The cup frame of a vacuum sheet lifter hangs from a post, and this part gives the frame's main tube something to be bolted by. The tube is 80 mm square with a 3 mm wall and 4.5 mm corner radii. The post ends in a foot of 270 x 90 mm. Four M10 screws come down through it, 112 mm to either side of the post's axis along the tube and 24 mm across, and reach 11 mm below the foot. Frame and sheet weigh 1.6 kN. At worst the sheet's 1.18 kN hangs at one end, 580 mm off the axis. The frame must come off for changes of tooling. Indoors, 30 a year.

A 3 mm wall holds no useful M10 thread, so the tube gets a thick plate on top: 12 mm S235, laser-cut, with four 10 mm threaded holes, welded on along its edges. The screws reach 11 mm in, and so stop 1 mm short of the tube's wall, which stays closed.

With the sheet at one end, 1.18 kN x 580 mm = 684 N m over 224 mm pulls 3.1 kN on two screws. Half the 1.6 kN of frame and sheet hangs on them too, which makes 3.9 kN, or 2 kN a screw: an easy load for M10.

The plate is 80 mm wide, like the tube. Its long edges stand over the rounded corners, and that groove takes the weld. It is 290 mm long, 10 mm more than the foot at each end, so the end welds lie clear of the foot.

CAD program (build123d, mm):

```python
"""Spine pad."""

from build123d import *

POST = 80
POST_FOOT_L = 270
POST_PAD_T = 12
FOOT_SCREWS = [(x, y) for x in (-112, 112) for y in (-24, 24)]
CUT = Mode.SUBTRACT


def outline(points):
    """A face through points (x, y); a third number rounds that corner."""
    face = Face(Wire.make_polygon([Vector(*p[:2]) for p in points]))
    for p in points:
        if len(p) > 2:
            face = face.fillet_2d(p[2], [face.vertices().sort_by_distance(Vector(*p[:2]))[0]])
    return face if face.normal_at().Z > 0 else -face


def oblong(w, h, r=2):
    return [(-w / 2, -h / 2, r), (w / 2, -h / 2, r), (w / 2, h / 2, r), (-w / 2, h / 2, r)]


points = oblong(POST_FOOT_L + 20, POST, 5)
thickness = POST_PAD_T
holes = [(10, FOOT_SCREWS)]

with BuildPart() as plate:
    with BuildSketch():
        add(outline(points))
        for d, places in holes:
            with Locations(*places):
                Circle(d / 2, mode=CUT)
    extrude(amount=thickness)

result = plate.part
```
